Where a robot's joint turns, a rubber band on one link faces the open mouth of the next link's housing. A ring between them must keep out dust and splashes (IP54) and let the rubber slide.

From the plane of the housing's mouth:
- The mouth has a bore of Ø110 and an outside of Ø116. It is painted aluminium, with a 0.5 mm chamfer inside.
- The band's edge covers Ø111.4 to Ø116. Left free, it would stand 0.8 mm in front of the mouth; it should be squeezed by about 0.3 mm.
- Screw heads inside the bore begin 2 mm behind the plane and reach out to Ø109.
- The joint turns at up to 180°/s, either way. The rubbing face is lightly greased.
- The ring should be replaceable without tools once the joint is open.
- 3,000 a year.

Rubber on painted aluminium would wear the paint and stick. Acetal slides well against rubber with a little grease, and at 0.18 m/s it stays cool.

The section is a small L. Its flange, 1.1 mm thick, covers the mouth's rim out to Ø116. Since the band's free edge would stand 0.8 mm away, the flange squeezes it by 0.3 mm, and this pressure makes the seal.

A short collar of Ø109.6 enters the bore with 0.2 mm of play all round. The ring thus centres itself but floats, and the band alone keeps it in place, so it lifts out by hand. The collar is 1.8 mm long and ends 0.2 mm before the screw heads. Its end is chamfered to find the bore.

With 3,000 a year and no undercut, the ring suits a simple two-plate injection mould.

CAD program (OpenSCAD, mm):

```openscad
// Large slide ring.

$fn = 240;

r = 58;
ring_t = 1.1;
ring_l = 1.8;
gear_r = 55;
RING_PLAY = 0.2;
RING_WALL = 2.2;

seat = gear_r - RING_PLAY;
bore = gear_r - RING_WALL;

rotate_extrude()
    polygon([
        [bore, -ring_t],
        [r, -ring_t],
        [r, 0],
        [seat, 0],
        [seat, ring_l - 0.4],
        [seat - 0.3, ring_l],
        [bore, ring_l]
    ]);
```
